A CNC lathe needs the main spindle that carries chuck and work. Stations, in mm, run rearward from the face on which the chuck seats.
- Chuck: A2-6 nose, taper 106.375 at 7°7'30"; M12 screws and one drive button (19.03 diameter, sunk 10, M8 screw) on a 133.4 circle
- Front bearings: bore 100, at 75 to 123 and 143 to 167; nut M100 x 2 from 177
- Rear bearings: bore 90, at 325 to 373; nut M90 x 2 from 407
- Pulley: bore 85, at 430 to 513, then a nut M80 x 2; it brings 70 N m
- Fixed cap: bore 112.8, face at 50; its rib, 131 to 143 in diameter, reaches forward to 44
- A 58 mm draw tube passes through
- 4,000 rpm; chuck and work 80 kg; 4 kN cut up to 310 ahead of the face
- Flood coolant and chips at the nose
- 300 a year

The spindle must run true at 4,000 rpm and stay hollow for the draw tube. I turn it from 42CrMo4, induction harden nose and front seat against wear, grind all seats and balance it last.

A 66 mm bore leaves 4 mm round the tube. The seats step down from 100 to 90 and 85, so bearings and pulley slide on from the rear. The cut bends the 99 mm undercut at the front bearing with 4,000 N x 0.385 m = 1,540 N m, which gives only 20 MPa.

Under the pulley the wall is 9.5 mm. One standard 22 mm key, sunk 9 mm, would leave 0.5 mm. Two opposite 12 mm keys, sunk 5 mm, leave 4.5 mm and keep the balance.

A groove 6 mm deep in the back of the nose flange surrounds the cap's rib with 0.5 mm on each side, so coolant meets a labyrinth that never rubs. Eleven M12 threads stand at 30 degrees; the drive button takes the twelfth place.

CAD program (FreeCAD, mm):

```python
"""Spindle. A2-6 nose."""

import math
import FreeCAD as App
import Part
from FreeCAD import Vector

PITCH = {5: 0.8, 6: 1, 8: 1.25, 10: 1.5, 12: 1.75, 16: 2, 20: 2.5}
CORE = {5: 4.2, 6: 5, 8: 6.8, 10: 8.5, 12: 10.2, 16: 14, 20: 17.5}
UNDERCUT = (0.5, 3.2)  # depth and width at ground shoulders
QUENCH_CORNER = 0.5  # radius in keyways, and in the grooves and steps of hardened pieces
EDGE_BREAK = 0.5  # at 45 degrees, round the mouths of the chuck's threads
SLEEVE_Z = (70, 385)
NOSE_TAPER, NOSE_ANGLE, NOSE_HEIGHT, NOSE_FLANGE, NOSE_CIRCLE, NOSE_BUTTON = 106.375, 7.125, 14, 165, 133.4, 19.05  # A2-6 nose
SPINDLE_BORE, SPINDLE_END = 66, 540
FRONT_BEARINGS, REAR_BEARINGS = (75, 99, 143), (325, 349)
SPINDLE_CAP_THICK = 20
FRONT_NUT = 177
REAR_NUT = 407
PULLEY_SEAT = 85
PULLEY_HUB = 430
PULLEY_NUT = 513
PULLEY_KEY, PULLEY_KEY_Z = (12, 8, 63), 469  # two, opposite: the hollow spindle's wall is too thin for one deep key
BUTTON_SUNK = 10
LABYRINTH_RIB = (131, 143, 6)


def polar(radius, angle):
    return radius * math.cos(math.radians(angle)), radius * math.sin(math.radians(angle))


def lean(height, angle):
    """How far the side of a taper leans over its height."""
    return abs(height) * math.tan(math.radians(angle))


def circle_of(diameter, count, z=0, start=0):
    return [Vector(*polar(diameter / 2, start + 360 * k / count), z) for k in range(count)]


FLIP = App.Rotation(Vector(1, 0, 0), 180)


def outline(points):
    """A polygon of radius and z; a third number after a corner is its own radius."""
    corners = [Vector(p[0], 0, p[1]) for p in points]
    bends = []
    for k, corner in enumerate(corners):
        if len(points[k]) > 2:
            r = points[k][2]
            back = (corners[k - 1] - corner).normalize()
            ahead = (corners[(k + 1) % len(corners)] - corner).normalize()
            half = back.getAngle(ahead) / 2
            reach = r / math.tan(half)
            middle = corner + (back + ahead).normalize() * (r / math.sin(half) - r)
            bends.append((corner + back * reach, middle, corner + ahead * reach))
        else:
            bends.append((corner,))
    edges = []
    for k, bend in enumerate(bends):
        edges.append(Part.LineSegment(bends[k - 1][-1], bend[0]).toShape())
        if len(bend) > 1:
            edges.append(Part.Arc(*bend).toShape())
    return Part.Face(Part.Wire(edges))


def turned(points):
    """A profile of radius and z, revolved about z."""
    return outline(points).revolve(Vector(0, 0, 0), Vector(0, 0, 1), 360)


def oblong(x, y):
    return [(x[0], y[0]), (x[1], y[0]), (x[1], y[1]), (x[0], y[1])]


def round_groove(inner, outer, z0, z1):
    """A groove with a round root, on a hardened shaft."""
    mouth, root = outer / 2 + QUENCH_CORNER, inner / 2
    return turned([(mouth, z0), (root, z0, QUENCH_CORNER), (root, z1, QUENCH_CORNER), (mouth, z1)])


def undercut(d, z):
    """The groove in which a wheel runs out at the shoulder z of a shaft."""
    return d - 2 * UNDERCUT[0], d, z, z + UNDERCUT[1]


def rim(d, z0, z1, start=0, end=0):
    """Radius and z of one step of a profile, with its chamfers; in a bore these are negative."""
    r = d / 2
    return [*[(r - start, z0)] * bool(start), (r, z0 + abs(start)), (r, z1 - abs(end)), *[(r - end, z1)] * bool(end)]


def eased(step, *ends):
    """A step of a hardened piece, with a radius where its start (0) or its end (-1) meets a shoulder."""
    return [(*p, QUENCH_CORNER) if p in [step[end] for end in ends] else p for p in step]


def tapped(body, places, d, depth):
    """Blind threads down -z of each place, with the core hole and the drill's point below them."""
    r, end = CORE[d] / 2, depth + 2 * PITCH[d]
    tool = turned([(0, 0), (d / 2, 0), (d / 2, -depth), (r, -depth), (r, -end), (0, -end - 0.6 * r)])
    return body.cut([tool.transformed(place.toMatrix()) for place in places])


def countersunk(body, places, d):
    """Breaks the mouths of open holes."""
    r = d / 2 + EDGE_BREAK
    tool = turned([(0, 0), (r, 0), (r - 2, -2), (0, -2)])
    return body.cut([tool.transformed(place.toMatrix()) for place in places])


def key_seat(width, length, floor, z):
    """A shaft's round-ended key seat."""
    r = width / 2
    low, high = z - length / 2 + r, z + length / 2 - r
    a, b = Vector(floor, -r, low), Vector(floor, -r, high)
    c, d = Vector(floor, r, high), Vector(floor, r, low)
    slot = Part.Wire([
        Part.LineSegment(a, b).toShape(),
        Part.Arc(b, Vector(floor, 0, high + r), c).toShape(),
        Part.LineSegment(c, d).toShape(),
        Part.Arc(d, Vector(floor, 0, low - r), a).toShape(),
    ])
    seat = Part.Face(slot).extrude(Vector(2 * width, 0, 0))
    return seat.makeFillet(QUENCH_CORNER, [e for e in seat.Edges if abs(e.CenterOfMass.x - floor) < 1e-4])


CHUCK_HOLES = [App.Placement(p, FLIP) for p in circle_of(NOSE_CIRCLE, 12)[1:]]
SPINDLE_THREADS = [(100, FRONT_NUT - 2, FRONT_NUT + 26), (90, REAR_NUT - 2, PULLEY_HUB), (80, PULLEY_NUT - 2, SPINDLE_END)]  # pitch 2
SPINDLE_SEATS = [(d, start, nut[1] - 4) for (d, start), nut in zip(((100, FRONT_BEARINGS[0]), (90, REAR_BEARINGS[0]), (PULLEY_SEAT, PULLEY_HUB)), SPINDLE_THREADS)]
NOSE_BACK = SLEEVE_Z[0] - SPINDLE_CAP_THICK - 1
NOSE_CONE = [(NOSE_TAPER / 2 - lean(z, NOSE_ANGLE), z) for z in (1 - NOSE_HEIGHT, 0)]
SPINDLE_OUTSIDE = [(NOSE_CONE[0][0] - 1, -NOSE_HEIGHT), *NOSE_CONE, *rim(NOSE_FLANGE, 0, NOSE_BACK, 1, 1), *eased(rim(112, NOSE_BACK, FRONT_BEARINGS[0], 0, 0.5), 0),
                   *rim(100, FRONT_BEARINGS[0], SPINDLE_THREADS[0][2], 0, 1.5), (48.5, REAR_BEARINGS[0]), *rim(90, REAR_BEARINGS[0], PULLEY_HUB, 0, 1),
                   *rim(*SPINDLE_SEATS[2], 0, 1), *rim(80, SPINDLE_SEATS[2][2], SPINDLE_END, 0, 1.5)]
SPINDLE_INSIDE = rim(SPINDLE_BORE, -NOSE_HEIGHT, SPINDLE_END, -2, -2)
SPINDLE_GROOVES = [(104.6, 108, -2, 0), *[undercut(d, start) for d, start, _ in SPINDLE_SEATS], *[(d - 3, d, start - 4, start) for d, start, _ in SPINDLE_THREADS]]
SPINDLE_LABYRINTH = [(r, z, QUENCH_CORNER) for r, z in oblong((LABYRINTH_RIB[0] / 2 - 0.5, LABYRINTH_RIB[1] / 2 + 0.5), (NOSE_BACK - LABYRINTH_RIB[2], NOSE_BACK + 1))]
BUTTON_SEAT = App.Placement(Vector(NOSE_CIRCLE / 2, 0, BUTTON_SUNK), FLIP)

spindle = turned(SPINDLE_OUTSIDE + SPINDLE_INSIDE[::-1])
for size in SPINDLE_GROOVES:
    spindle = spindle.cut(round_groove(*size))
spindle = spindle.cut(turned(SPINDLE_LABYRINTH))
spindle = tapped(spindle, CHUCK_HOLES, 12, 22)
spindle = countersunk(spindle, CHUCK_HOLES, 12)
spindle = spindle.cut(Part.makeCylinder(NOSE_BUTTON / 2, BUTTON_SUNK, Vector(NOSE_CIRCLE / 2, 0, 0)))
spindle = tapped(spindle, [BUTTON_SEAT], 8, 16)
pulley_key = key_seat(*PULLEY_KEY[::2], PULLEY_SEAT / 2 - 5, PULLEY_KEY_Z)
for angle in (0, 180):
    spindle = spindle.cut(pulley_key.rotated(Vector(0, 0, 0), Vector(0, 0, 1), angle))

result = spindle.removeSplitter()
Part.show(result)
```
